A plastic cap closes the back of a robot's wrist, and the joint between them must keep out dust and damp cloths on 600 arms a year. The seat on the wrist is a half cylinder of 28.3 mm radius and 78 mm length, and beyond 33 mm from the middle the cap's inner face lies over it at 31 mm radius. Nearer the middle the cap is a box, with a flat inner face about 31 mm from the cylinder's axis at each end of the half round. Taking angles round the cylinder with 180° at the back, the wrist is open from 106° to 254° over the middle 52 mm. At each end of the half round, two screw pads rise from the seat, starting 2 mm behind the cylinder's axis and lying 27 to 33 mm to either side of the middle; the cap is pulled down on these pads by four M3 screws and is taken off for service.

Under the side strips the gap to fill is 31 − 28.3 = 2.7 mm, and both faces are curved, one of them a thin moulding. A soft closed-cell foam follows them at little force. At 4 mm free thickness it is squeezed by a third there. Over the two cross strips the cap's face is flat, so the gap widens toward the opening: 31 / sin 96° − 28.3 = 2.9 mm at 96°, which still squeezes the foam by about a quarter, but 31 / sin 105° − 28.3 = 3.8 mm at 105°, where the squeeze is only 5 %. So the cross strips seal along the side away from the opening.

It is a flat frame, cut on a steel-rule die from self-adhesive sheet and wrapped round the seat. The adhesive keeps it on the wrist when the cap comes off. The side strips are 4.5 mm wide and lie 33 to 37.5 mm from the middle, on solid seat.

The frame runs from 96° to 264°, which stops it about 1 mm short of the screw pads. Between the pads a tongue 52 mm wide carries it on to 90° and 270°, again 1 mm clear on each side. The window starts at 105°, so no foam hangs over the opening.

CAD program (build123d, mm):

```python
"""Wrist gasket."""

from build123d import *

SIDES = {"+X": (1, 0, 0), "-X": (-1, 0, 0), "+Y": (0, 1, 0), "-Y": (0, -1, 0), "+Z": (0, 0, 1), "-Z": (0, 0, -1)}
CAST_PLAY = 1  # between the tongue and a screw pad


def both(size, middle=0):
    return (middle - size, middle + size)


FOAM_T, FOAM_REBATE, FOAM_WIDTH = 4, 2.7, 4.5
WRIST_R = 33
CAP_SADDLE = 38
CAP_WALL = 2
CAP_SEAT_R = WRIST_R - CAP_WALL - FOAM_REBATE
CAP_GASKET_ARC = (96, 264)
CAP_GASKET_WINDOW = (105, 255)
CAP_PAD_Y = (27, 33)


def prism(outline, axis, start, end, mode=Mode.ADD, taper=0, frame=Location()):
    """Extrudes a sketch, drawn in the other two coordinates, along X, Y or Z."""
    plane = {"X": Plane.YZ.offset(start), "Y": Plane.XZ.offset(-start), "Z": Plane.XY.offset(start)}[axis]
    way = Vector(SIDES[("+" if end > start else "-") + axis])
    way = (frame * Pos(way)).position - frame.position
    extrude(frame * (plane * outline), abs(end - start), dir=way, taper=taper, mode=mode)


def sector(inner, outer, start, end):
    """A sketch of part of a ring, between two angles."""
    with BuildSketch(mode=Mode.PRIVATE) as outline:
        with BuildLine():
            a = CenterArc((0, 0), inner, start, end - start)
            b = CenterArc((0, 0), outer, start, end - start)
            Line(a @ 0, b @ 0)
            Line(a @ 1, b @ 1)
        make_face()
    return outline.sketch


CAP_GASKET_Y, CAP_GASKET_TONGUE = both(FOAM_WIDTH / 2, CAP_SADDLE - 0.5 - FOAM_WIDTH / 2), CAP_PAD_Y[0] - CAST_PLAY

r = CAP_SEAT_R
with BuildPart() as gasket:
    prism(sector(r, r + FOAM_T, 90, 270), "Y", *both(CAP_GASKET_TONGUE))
    prism(sector(r, r + FOAM_T, *CAP_GASKET_ARC), "Y", *both(CAP_GASKET_Y[1]))
    prism(sector(r - 1, WRIST_R, *CAP_GASKET_WINDOW), "Y", *both(CAP_GASKET_Y[0]), Mode.SUBTRACT)

result = gasket.part
```
